Needed: the lower half of a toy quadcopter's drive pod. It closes the gears and is also the foot that the craft lands on. Datum: rotor axis, x outward, z from the floor.

- Gears inside: a 24.6 mm wheel from z 24 to 27 on the axis, a 5 mm pinion from z 22 at x -14. The shaft ends at z 22.8.
- Housing above: joint at z 33; outline of radius 14.2 round the axis and 8.8 round x -14. Two 3.4 mm bosses with pilots at (-25.5, ±3.9) end at z 32.2 and take 1.7 x 5 mm screws with 3.2 mm heads. Two lips of radius 13.2 reach down to z 32 inside the cover's rim and locate it.
- Arm tube: on z 33, 13 mm across, with a 14.8 mm flange from x -31.6 to -30.75.
- Motor: 8 mm can at x -14, front face at z 27, needs support and an air outlet.
- Lamp: 9.6 mm square lens below the floor at x 4, with two snap arms; its two 0.6 mm wires come up through the floor, with a 3 x 2.4 mm plug on their end, and must stay off the gears.
- Lands from 450 mm; keeps out grass and fingers.
- 400,000 a year.

A foot that takes every landing should give without cracking, which suits PP. Bowl, foot and collar are one injection moulding with 0.75 mm walls, open at the top so that it needs no slides.

The bowl's floor lies at z 20.8, under the shaft's end. The hollow foot tapers from there to 5.6 x 5 mm at the ground. It stands at x -12.8, nearly under the motor, which is the heaviest thing in the pod.

The collar hooks round the arm tube's flange, and two screws beside it pull the cover up. A ledge rises to just under the motor's front face and stops the can from sliding down. It starts at z 15.8, inside the foot's wall: a ledge that ended at z 19.8, just below the floor, would jut 0.2 mm into the foot's hollow and catch on the core.

The floor has two vents, 7 x 1.4 mm: wide enough for the cooling air, too narrow for a finger. Two open hooks hold the lamp's wires down, away from the wheel. A shallow square collar below takes the lens, with slots for its arms.

CAD program (CadQuery, mm):

```python
"""Gear cover."""

import math
import cadquery as cq

SEAM = 33
WALL = 0.8
RIB = 0.75
DRAFT, FINE_DRAFT = 1, 0.6  # on walls; on ribs, bosses and core pins
PLAY = 0.1
CLEAR_D = 1.9
HEAD_BORE_D = 3.5
BOSS_D = 3.4
TUBE_D = 5.2
BOSS_SPIGOT, TUBE_FLOOR = 0.8, 1.1
POD_LENGTH = 32.7
BOX_BOTTOM = 20
POD_R = 13.3
POD_TAIL_R = 7.9
POD_LEDGE = 0.9
COLLAR_R, COLLAR_W, NECK_R = 8.8, 2.4, 7.8
COLLAR_X = PLAY - POD_LENGTH
SPIGOT_R = 6.5
HOOK_R, HOOK_W, HOOK_PLAY = 7.4, 0.85, 0.15  # the gear cover's collar hooks round a flange on the spigot
HOOK_END = COLLAR_X + 2 * HOOK_W + HOOK_PLAY
CAP_TOP = 45
POD_SCREW = (-25.5, 3.9)
COVER_BOTTOM, COVER_KNEE, COVER_TUCK = 20.8, 23.5, 3
FOOT_X, FOOT = -12.8, [(0, 5.6, 5), (2.5, 8, 7.6), (COVER_BOTTOM + 1.5, 10.8, 9.8)]  # height, length, width
FOOT_HOLE_D, FOOT_HOLE_TOP, FOOT_HOLE_SUNK = 1.2, 3.5, 0.4
LENS_X = 4
LENS_W = 9.6
LENS_GRIP = 2.8
LENS_CORNER = 3
LENS_ARM_W = 2.4
LENS_ARM_T = 1.1
LENS_BARB = 0.4
LENS_BARB_Z = 22.4
COVER_VENTS = [(7, 1.4, 1, 7.3), (7, 1.4, 1, -7.3)]  # length, width, x, y; the cooling air leaves here after it has passed the motor
WIRE_HOOK_AT, WIRE_HOOK = (-9.2, 5.75), (1.2, 1.7, 0.95)  # length, reach, room: two open hooks keep the lamp's wires off the gears
LAMP_PAD = (-1.6, 1.4)
MODULE = 0.4
PINION_TEETH = 10
WHEEL_TEETH = 60
MOTOR_X = -MODULE * (PINION_TEETH + WHEEL_TEETH) / 2
MOTOR_D = 8
MOTOR_L = 16.5
MOTOR_BOSS = 0.7
MOTOR_Z = CAP_TOP - WALL - MOTOR_BOSS - MOTOR_L


def polar(radius, angle, x=0):
    return (x + radius * math.cos(math.radians(angle)), radius * math.sin(math.radians(angle)))


def lean(height, draft=DRAFT):
    return abs(height) * math.tan(math.radians(draft))


def peg(d, z0, z1, x=0, y=0, draft=FINE_DRAFT):
    """A round boss or core pin, d across at z0, that narrows toward z1."""
    base, way = cq.Vector(x, y, z0), cq.Vector(0, 0, 1 if z1 > z0 else -1)
    if not draft:
        return cq.Solid.makeCylinder(d / 2, abs(z1 - z0), base, way)
    return cq.Solid.makeCone(d / 2, d / 2 - lean(z1 - z0, draft), abs(z1 - z0), base, way)


def pad(length, width, z0, z1, x=0, y=0, draft=DRAFT, radius=0):
    """A rectangular rib, block or pocket, length x width at z0, that narrows toward z1."""
    sections = []
    for z, less in ((z0, 0), (z1, 2 * lean(z1 - z0, draft))):
        section = cq.Sketch().rect(length - less, width - less)
        if radius:
            section = section.vertices().fillet(radius)
        sections.append(section.moved(cq.Location(cq.Vector(x, y, z))))
    return cq.Workplane("XY").placeSketch(*sections).loft(ruled=True)


def prism(corners, plane, thickness):
    """An outline drawn in a plane and extruded to both sides of it."""
    return cq.Workplane(plane).polyline(corners).close().extrude(thickness / 2, both=True)


def screw_bores(x, y=0, joint=SEAM):
    """From below: the counterbore, the clearance hole and the seat of the boss that locates the other half."""
    seat = joint - BOSS_SPIGOT - TUBE_FLOOR
    return [peg(HEAD_BORE_D + 2 * lean(seat - BOX_BOTTOM, FINE_DRAFT), BOX_BOTTOM, seat, x, y), peg(CLEAR_D, seat - 1, joint, x, y, 0),
            peg(BOSS_D + 3 * PLAY, joint + 1, joint - BOSS_SPIGOT, x, y)]


def screw_tube(x, y=0, joint=SEAM):
    return peg(TUBE_D, joint, BOX_BOTTOM, x, y, -FINE_DRAFT)


def pod_outline(z, grow=0):
    """The pod's plan: a circle round the gear wheel and a smaller one round the motor, joined by their tangents."""
    big, small = POD_R + grow, POD_TAIL_R + grow
    angle = 90 + math.degrees(math.asin((POD_R - POD_TAIL_R) / -MOTOR_X))
    return (
        cq.Workplane("XY", origin=(0, 0, z))
        .moveTo(*polar(big, -angle))
        .threePointArc((big, 0), polar(big, angle))
        .lineTo(*polar(small, angle, MOTOR_X))
        .threePointArc((MOTOR_X - small, 0), polar(small, -angle, MOTOR_X))
        .close()
        .val()
    )


def tub(*levels):
    """The pod's plan lofted through (height, growth)."""
    return cq.Workplane(obj=cq.Solid.makeLoft([pod_outline(z, grow) for z, grow in levels], True))


def round_arm(profile, side=1, arc=180):
    """A body round the arm's axis from (x, radius): its upper (1) or lower (-1) half, or all of it."""
    return (
        cq.Workplane("XY", origin=(0, 0, SEAM))
        .polyline([(profile[0][0], 0), *profile, (profile[-1][0], 0)])
        .close()
        .revolve(arc, (0, 0, 0), (side, 0, 0))
    )


def neck(side, inset=0):
    """Half of the collar and neck. With an inset it is the way for the wires."""
    if inset:
        start = HOOK_END - (WALL - inset if side > 0 else 0.5)
        return round_arm([(start, 2), (start + 0.2, NECK_R - inset), (MOTOR_X - 3, NECK_R - inset), (MOTOR_X - 2, 2)], side)
    end = COLLAR_X + COLLAR_W
    return round_arm([(COLLAR_X - 0.1, SPIGOT_R - 1), (COLLAR_X + 0.1, COLLAR_R - 0.2), (COLLAR_X + 0.4, COLLAR_R), (end - 0.4, COLLAR_R), (end, NECK_R + 0.2),
                      (end + 3, NECK_R - 0.1), (MOTOR_X - 3, NECK_R), (MOTOR_X - 1, 2)], side)


def hook_seat(grow=0):
    """The room for the spigot and its flange in the gear cover's collar."""
    lip, bore, groove = COLLAR_X + HOOK_W - grow, SPIGOT_R + HOOK_PLAY + grow, HOOK_R + 2 * PLAY + grow
    end = HOOK_END + HOOK_PLAY + grow
    return round_arm([(COLLAR_X - 1, bore), (lip, bore), (lip + 0.05, groove), (end - 0.1, groove), (end, 2)], arc=360)


def cover_body(inset=0):
    """Bowl, foot and neck of the gear cover."""
    sections = []
    for z, length, width in FOOT:
        less = 2 * inset * (0.55 if z == 0 else 1)
        section = cq.Sketch().rect(length - less, width - less).vertices().chamfer(width / 4 - inset * 0.5)
        height = z + inset * (1 if z != FOOT[1][0] else 0.4)
        sections.append(section.moved(cq.Location(cq.Vector(FOOT_X, 0, height))))
    foot = cq.Workplane("XY").placeSketch(*sections).loft(ruled=True)
    bowl = tub((COVER_BOTTOM + inset, -COVER_TUCK - inset * 0.4), (COVER_KNEE + inset * 0.4, 0.3 - inset), (SEAM, POD_LEDGE - inset))
    return bowl.union(foot).union(neck(-1, inset))


def cover_openings():
    """In the floor: windows for the lamp's plug and the lens's barbs, vents, and the windows under the wire hooks; and the drain holes round the foot's tip."""
    low, high, slot = COVER_BOTTOM - 0.5, COVER_BOTTOM + RIB + 0.5, LENS_ARM_T + LENS_BARB + 2 * PLAY
    openings = [pad(3.2, 2 * LAMP_PAD[1] + 1.8, low, high, LENS_X + LAMP_PAD[0], radius=1), *[pad(length, width, low, high, x, y, radius=0.5) for length, width, x, y in COVER_VENTS]]
    for way in (-1, 1):
        openings += [pad(LENS_ARM_W + 0.8, slot, low, LENS_BARB_Z, LENS_X, way * (LENS_W / 2 + 0.07 - slot / 2), FINE_DRAFT),
                     pad(WIRE_HOOK[0] + 0.5, WIRE_HOOK[1] + 0.1, low, COVER_BOTTOM + RIB + WIRE_HOOK[2] + 0.1, WIRE_HOOK_AT[0], way * (WIRE_HOOK_AT[1] + 0.05), 0),
                     peg(FOOT_HOLE_D, -1, FOOT_HOLE_TOP, FOOT_X, way * (FOOT[1][2] / 2 - FOOT_HOLE_SUNK), 0),
                     peg(FOOT_HOLE_D, -1, FOOT_HOLE_TOP, FOOT_X + way * (FOOT[1][1] / 2 - FOOT_HOLE_SUNK), 0, 0)]
    return openings


def wire_hook():
    """Open toward the wall; the wire clicks in under its lip."""
    (x, y), (length, reach, room), floor = WIRE_HOOK_AT, WIRE_HOOK, COVER_BOTTOM + RIB
    post, tip, lip = y - reach / 2, y + reach / 2, floor + room
    return prism([(post - RIB, floor - 0.3), (post, floor - 0.3), (post, lip), (tip - 0.7, lip), (tip - 0.35, lip - 0.4), (tip, lip - 0.4), (tip, lip + 0.3),
                  (tip - 0.45, lip + RIB), (post - RIB, lip + RIB)], cq.Plane.named("YZ", (x, 0, 0)), length)


room = cover_body(RIB)
for way in (-1, 1):
    room = room.cut(screw_tube(POD_SCREW[0], way * POD_SCREW[1]))
# Ledge under the motor; it starts inside the foot's wall, so that it doesn't catch on the core
room = room.cut(pad(6, RIB + 0.2, MOTOR_Z - 0.05, COVER_BOTTOM - 5, MOTOR_X - MOTOR_D / 2 + 0.9 - 3, draft=-FINE_DRAFT))
# Ledges for the lens's barbs
for way in (-1, 1):
    room = room.cut(pad(LENS_ARM_W + 0.4, 1.2, COVER_BOTTOM, LENS_BARB_Z - 0.15, LENS_X, way * (LENS_W / 2 + 0.4)))

seat = LENS_W + 2 * PLAY
cover = (
    cover_body()
    .union(pad(seat + 2 * WALL, seat + 2 * WALL, COVER_BOTTOM, COVER_BOTTOM - LENS_GRIP, LENS_X, draft=FINE_DRAFT, radius=LENS_CORNER + WALL))
    .cut(pad(seat, seat, COVER_BOTTOM, COVER_BOTTOM - LENS_GRIP, LENS_X, draft=-FINE_DRAFT, radius=LENS_CORNER))
    .cut(room)
)
for way in (-1, 1):
    for bore in screw_bores(POD_SCREW[0], way * POD_SCREW[1]):
        cover = cover.cut(bore)
for opening in [hook_seat(), *cover_openings()]:
    cover = cover.cut(opening)
cover = cover.union(wire_hook()).union(wire_hook().mirror("XZ"))

result = cover
```
